- Guards the cooling fan of a workshop hoist's motor and leads its air forward between the ribs of the rear shield.
- Datum: motor axis and the shield's back face; distances run rearward.
- Shield ribs: 165.5 mm across at most, from 0 to −20 mm. Four M4 threads enter them radially at −6.5 mm, 55.5° above and below the horizontal on both sides.
- Four tie bolts on 76.5 mm radius: washers reach 82.5 mm radius, heads 81.5 mm radius and 7.2 mm rearward.
- Fan: 143 mm across, from 22 to 41 mm, 2500 rpm; it draws air in from the rear.
- The steel frame's flat ceiling lies 86 mm above the axis.
- No opening wider than 6 mm, and no finger may reach the blades.
- Dust and splashing water; 30,000 a year.

This is a guard and an air duct with little load, so it is one PP moulding with 2 mm walls that taper for release.

The rim is 170.6 mm across. It clears the ceiling by 0.7 mm and the ribs by about as much, so the air has to go between the ribs. It laps 13 mm over them, with the four 4.5 mm screw holes halfway.

The wide band runs back over the bolt heads before the cowl steps in. The neck behind it is only 80.5 mm in inside radius, and the heads reach 81.5. Farther back the wall slopes in round the fan, whose blades narrow toward the rear as well.

The flat end has 140 square holes of 5.2 mm at 8 mm pitch, set diagonally. Each leaves a 2.8 mm bar, and 27 of every 64 mm² is open. The blades turn 11.5 mm behind the grille's inner face, out of a fingertip's reach. A 6 mm hole in the middle is where the moulding is fed.

The part in CadQuery (millimetres):

```python
"""Fan cowl. Origin on the motor axis at the rim, 13 mm ahead of the shield's back face; Z points forward.
COWL_X and COWL_SCREW_X count forward from the steel frame's rear end."""

from math import cos, hypot, radians, sin
import cadquery as cq

MOULD_ROUND = 0.7
COWL_X, COWL_WALL, COWL_SCREW_X, COWL_SCREW_ANGLE = 53, 2, 46.5, 55.5
COWL_HOLE_D = 4.5
COWL_SEAT_R = 85.2
COWL = [(85.3, 0), (84.9, -21), (82.5, -22), (81.5, -42), (64.5, -67.5)]  # radius and station from the rim
GRILLE_PITCH, GRILLE_HOLE, GRILLE_R, GRILLE_EYE_D = 8, 5.2, (9, 56), 6


def polar(radius, angle):
    return radius * cos(radians(angle)), radius * sin(radians(angle))


def mirrored(angle):
    """An angle and its images in both centre lines."""
    return angle, 180 - angle, 180 + angle, -angle


def outline(*corners):
    """A polygon; a third number rounds that corner."""
    points = [corner[:2] for corner in corners]
    sketch = cq.Sketch().polygon([*points, points[0]])
    for x, y, radius in (corner for corner in corners if len(corner) == 3):
        sketch = sketch.reset().vertices(cq.selectors.NearestToPointSelector((x, y, 0))).fillet(radius)
    return sketch.reset()


def turned(*corners):
    """Revolves a half section of (radius, height) about the upright."""
    return cq.Workplane("XZ").placeSketch(outline(*corners)).revolve(360, (0, 0, 0), (0, 1, 0))


def radial(angle, height):
    """The plane through the axis whose normal points outward at that angle."""
    return cq.Plane((0, 0, height), (0, 0, 1), (*polar(1, angle), 0))


def cowl_inside():
    rim, step, neck, knee, end = COWL
    return [(0, end[1] + COWL_WALL), (end[0] - 1, end[1] + COWL_WALL, 1), (knee[0] - COWL_WALL, knee[1] + 0.6, 4),
            (neck[0] - COWL_WALL, neck[1] + 1.2, 2), (step[0] - COWL_WALL, step[1] + 1.2, 0.8), (rim[0] - COWL_WALL, 0)]


def cowl_moulding():
    """Stepped cup with a diagonal grille; origin at the rim."""
    rim, step, neck, knee, end = COWL
    reach = int(GRILLE_R[1] / GRILLE_PITCH)
    grid = [(i * GRILLE_PITCH, j * GRILLE_PITCH) for i in range(-reach, reach + 1) for j in range(-reach, reach + 1)]
    floor = cq.Workplane("XY", origin=(0, 0, end[1]))
    eye = floor.circle(GRILLE_EYE_D / 2).extrude(COWL_WALL)
    grille = (
        floor.transformed(rotate=(0, 0, 45))
        .pushPoints([cell for cell in grid if GRILLE_R[0] < hypot(*cell) < GRILLE_R[1]])
        .rect(GRILLE_HOLE, GRILLE_HOLE)
        .extrude(COWL_WALL)
        .edges("|Z")
        .fillet(MOULD_ROUND)
    )
    cup = turned(rim, (*step, 1.5), (*neck, 0.8), (*knee, 6), (*end, 3), (0, end[1]), *cowl_inside())
    return cup.cut(eye).cut(grille)


cowl = cowl_moulding()
for angle in mirrored(COWL_SCREW_ANGLE):
    screw_hole = (
        cq.Workplane(radial(angle, COWL_SCREW_X - COWL_X))
        .workplane(offset=COWL_SEAT_R)
        .circle(COWL_HOLE_D / 2)
        .extrude(2 * COWL_WALL, both=True)
    )
    cowl = cowl.cut(screw_hole)

result = cowl
```
